Hold a small gear motor flat on a circuit board and keep hair out of its gears. The gearbox is 12 wide, 10 high and 9 long with a 1.5 mm front plate and open space behind it; a 15 mm can follows. Taking the gearbox's front as datum, the board ends 4.5 mm behind it and has M2 clearance holes 11 mm behind it, 10 mm to each side of the shaft. The shaft lies 5 mm above the board. A wheel boss of 6 mm diameter starts 1 mm in front, and from 2 mm behind the front outward everything must stay within 11 mm of the shaft's axis. The wheel pushes up with 13 N at 6.3 mm in front, and the motor stalls at 0.045 N m. Yearly need: 4,000.

At 4,000 a year this is an ABS moulding, open below so that a plain core forms the motor's tunnel. Walls are 1.2 mm and the roof 1.5 mm. The roof's underside is 10 mm up, so the motor is shut in against the board. Its gears would not be: the board ends 4.5 mm behind the front and the front plate covers only 1.5 mm, so 3 mm of the gearbox would lie open below, where hair can wind in. Before the wheel goes on, a strip of thin polyester tape, 25 x 4 mm, closes this gap: across the foot from 0.4 to 4.4 mm behind the front, and 5 mm up each side of the hood. It laps the front plate by 1.1 mm and ends 0.1 mm short of the board, which leaves the shaft's inner end free for an anvil when the wheel is pressed on. At the foot's corners it lies 9 mm from the axis, within the 11 mm allowed. The tape is a separate piece, so the program draws only the moulding.

Along the shaft, the end wall stops the motor outward. A rib 0.7 mm deep, backed by three short ones, drops behind the gearbox's front plate and stops it inward. A 7 mm slot, open at the foot, lets the wheel's boss through.

Two ears carry M2 nuts in 4.15 mm hexagon pockets, so only a screwdriver is needed from below. The wheel's 13 N becomes 13 x 30.3/24 = 16.4 N under the roof's outer end. Levering about the bracket's inner edge, that is 16.4 x 16.5/5.5 = 49 N, or 25 N a screw. The ears have 1.8 mm floors and blend into the hood with 1 mm radii. The hood's top corners stay about 9.5 mm from the axis.

CAD program (build123d, mm):

```python
"""Motor bracket, without the tape that closes its foot in front of the board."""

from build123d import *

UP = (Align.CENTER, Align.CENTER, Align.MIN)
SIDES = (-1, 1)  # left, right
DRAFT = 1
M2_CLEAR = 2.2
MOTOR_W = 12
MOTOR_H = 10
GEARBOX_PLATE = 1.5
BRACKET_W = 14.8
BRACKET_ROOF = 1.5
BRACKET_BACK = 16.5
BRACKET_END = 1.3  # wall in front of the gearbox, less 0.1 for the core's draft
BRACKET_PLAY = 0.1
BRACKET_SLOT = 7  # passes the hub's boss
BRACKET_KEY = (7, 0.9, 0.7)  # rib behind the gearbox's front plate
BRACKET_KEY_STAYS = 2.6  # length of the three ribs that back it
EAR_X = 10
EAR_Y = 11
EAR_D = 8
EAR_H = 4.6
EAR_BLEND = 1  # into the hood
EAR_FLOOR = 1.8
EAR_MOUTH_D = 5.2
EAR_MOUTH_H = 1
NUT_POCKET = 4.15  # across flats, for ISO 4032 M2


def bracket_hood():
    """The bracket's outside, without its ears."""
    front = BRACKET_END + BRACKET_PLAY
    with BuildPart(mode=Mode.PRIVATE) as hood:
        with BuildSketch():
            with Locations((0, (BRACKET_BACK - front) / 2)):
                Rectangle(BRACKET_W, BRACKET_BACK + front)
        extrude(amount=MOTOR_H + BRACKET_ROOF, taper=DRAFT * 0.6)
        fillet(hood.edges().filter_by(Axis.Y).group_by(Axis.Z)[-1], 0.8)
    return hood.part


hood = bracket_hood()
inside = MOTOR_W + 2 * BRACKET_PLAY
with BuildPart() as bracket:
    with BuildSketch():
        with Locations((0, EAR_Y)):
            SlotCenterToCenter(2 * EAR_X, EAR_D)
    extrude(amount=EAR_H, taper=DRAFT)
    fillet(bracket.edges().group_by(Axis.Z)[-1], 0.4)
    ears = bracket.part
    add(hood)
    fillet([edge for edge in new_edges(ears, hood, combined=bracket.part) if edge.center().Z > 0.1], EAR_BLEND)
    with BuildSketch():  # N20 motor, 12 x 10, shut in between the board and the roof
        with Locations((0, BRACKET_BACK - 2 * BRACKET_PLAY)):
            Rectangle(inside + 2 * BRACKET_PLAY, 2 * BRACKET_BACK)
    extrude(amount=MOTOR_H, taper=DRAFT * 0.6, mode=Mode.SUBTRACT)
    with BuildSketch(Plane.XZ.offset(-1)):
        Polygon((BRACKET_SLOT / 2 + 0.2, 0), (BRACKET_SLOT / 2, MOTOR_H / 2 + BRACKET_SLOT / 2), (-BRACKET_SLOT / 2, MOTOR_H / 2 + BRACKET_SLOT / 2), (-BRACKET_SLOT / 2 - 0.2, 0), align=None)
    extrude(amount=3 * BRACKET_END, mode=Mode.SUBTRACT)
    with BuildSketch(Plane.XY.offset(MOTOR_H)):
        with Locations((0, GEARBOX_PLATE + BRACKET_PLAY)):
            Rectangle(*BRACKET_KEY[:2], align=(Align.CENTER, Align.MIN))
            with GridLocations((BRACKET_KEY[0] - BRACKET_KEY[1]) / 2, 0, 3, 1):
                Rectangle(BRACKET_KEY[1], BRACKET_KEY_STAYS, align=(Align.CENTER, Align.MIN))
    extrude(amount=-BRACKET_KEY[2], taper=3 * DRAFT)
    with BuildSketch(Plane.XY.offset(EAR_H + EAR_BLEND)):
        with GridLocations(2 * EAR_X, 0, 2, 1):
            with Locations((0, EAR_Y)):
                Circle(EAR_MOUTH_D / 2)
    extrude(amount=-EAR_MOUTH_H - EAR_BLEND, taper=3 * DRAFT, mode=Mode.SUBTRACT)
    with BuildSketch(Plane.XY.offset(EAR_FLOOR)):
        with Locations(*[(s * EAR_X, EAR_Y) for s in SIDES]):
            RegularPolygon(NUT_POCKET / 2, 6, major_radius=False, rotation=30)
    extrude(amount=EAR_H - EAR_FLOOR, mode=Mode.SUBTRACT)
    with Locations(*[(s * EAR_X, EAR_Y, 0) for s in SIDES]):
        Cylinder(M2_CLEAR / 2, EAR_H, align=UP, mode=Mode.SUBTRACT)

result = bracket.part
```
